A robot's cables rise through the middle of its swivel drive. This fixed tube guides them and keeps the drive's grease away from them.

Heights are from the underside of the fixed aluminium casting that holds the tube.
- Seat: 44 mm bore from 0 to 18 mm, opening into a 56 mm recess above.
- Around it, from 40 to 132 mm: hollow drive parts with a 48 mm bore, turning at up to 813 rpm.
- From 133 to 141 mm: a rotating lip seal for a 45 mm surface. Above that, a 50 mm hole.
- A rubber cable entry begins at 148 mm.
- Inside: eleven greased, untied leads in a bundle up to 34 mm across, twisting 150 degrees each way. They sweep in from the side at the bottom.
- 300 a year.

The seal fixes the outside at 45 mm, which leaves 1.5 mm to the turning parts. A 39 mm bore gives the 34 mm bundle room to twist and leaves a 3 mm wall. I turn the piece from C45 tube and leave the bore as drawn, since only leads touch it.

The lower 18 mm is 44.06 mm across, a press fit in the casting. The step to 45 mm lands on the recess floor and sets the height. The tube is 143 mm long: it passes the whole seal and stops 5 mm short of the rubber entry.

Leads sweeping in would chafe on a square edge, so the mouth opens from 39 to 42 mm over the first 4 mm. Behind the outer edge break, that still leaves 1 mm of wall inside the press seat. Left plain, the flare would meet the end face in a sharp edge of 111 degrees, and leads that come in from the side would rub on it. So I round this rim to 0.5 mm before the bore is coated; that takes 0.35 mm of the end face, which is 0.57 mm wide there. The bore is coated with PTFE so that the leads slide as they twist. The outside is masked, because the seal lip should run on bare steel. From 133 to 141 mm I have it plunge-ground to Ra 0.2 to 0.8 µm, since the spiral marks of turning would wear the lip and carry grease past it. The model doesn't call for the masking or the grinding yet; it notes only the bore's coating.

CAD program (CadQuery, mm):

```python
"""Cable tube."""

import cadquery as cq

PRESS = 0.03
BASE_TOP = 170
DECK = 20
TUBE_D = 45
TUBE_BORE = 39
TUBE_SEAT = 44
TUBE_TOP = 313
TUBE_MOUTH, TUBE_FLARE = 42, 4  # the tube's lower end, where the leads sweep in
MOUTH_ROUND = 0.5  # on the flare's rim, which the edge break skips

EDGE = 0.8
LENGTH = TUBE_TOP - BASE_TOP
SEAT_TOP = DECK - 2

outer = TUBE_D / 2
bore = TUBE_BORE / 2
seat = TUBE_SEAT / 2 + PRESS
mouth = TUBE_MOUTH / 2

# narrow faces take a smaller edge break
foot_edge = min(EDGE, 0.45 * (seat - mouth))
step_edge = min(EDGE, 0.45 * (outer - seat))

profile = [
    (mouth, 0),
    (seat - foot_edge, 0),
    (seat, foot_edge),
    (seat, SEAT_TOP),
    (outer - step_edge, SEAT_TOP),
    (outer, SEAT_TOP + step_edge),
    (outer, LENGTH - EDGE),
    (outer - EDGE, LENGTH),
    (bore + EDGE, LENGTH),
    (bore, LENGTH - EDGE),
    (bore, TUBE_FLARE),
]

# its bore is coated with PTFE
tube = (
    cq.Workplane("XZ")
    .polyline(profile)
    .close()
    .revolve(360, (0, 0), (0, 1))
    .faces("<Z")
    .edges(cq.selectors.RadiusNthSelector(0))
    .fillet(MOUTH_ROUND)
)

result = tube
```
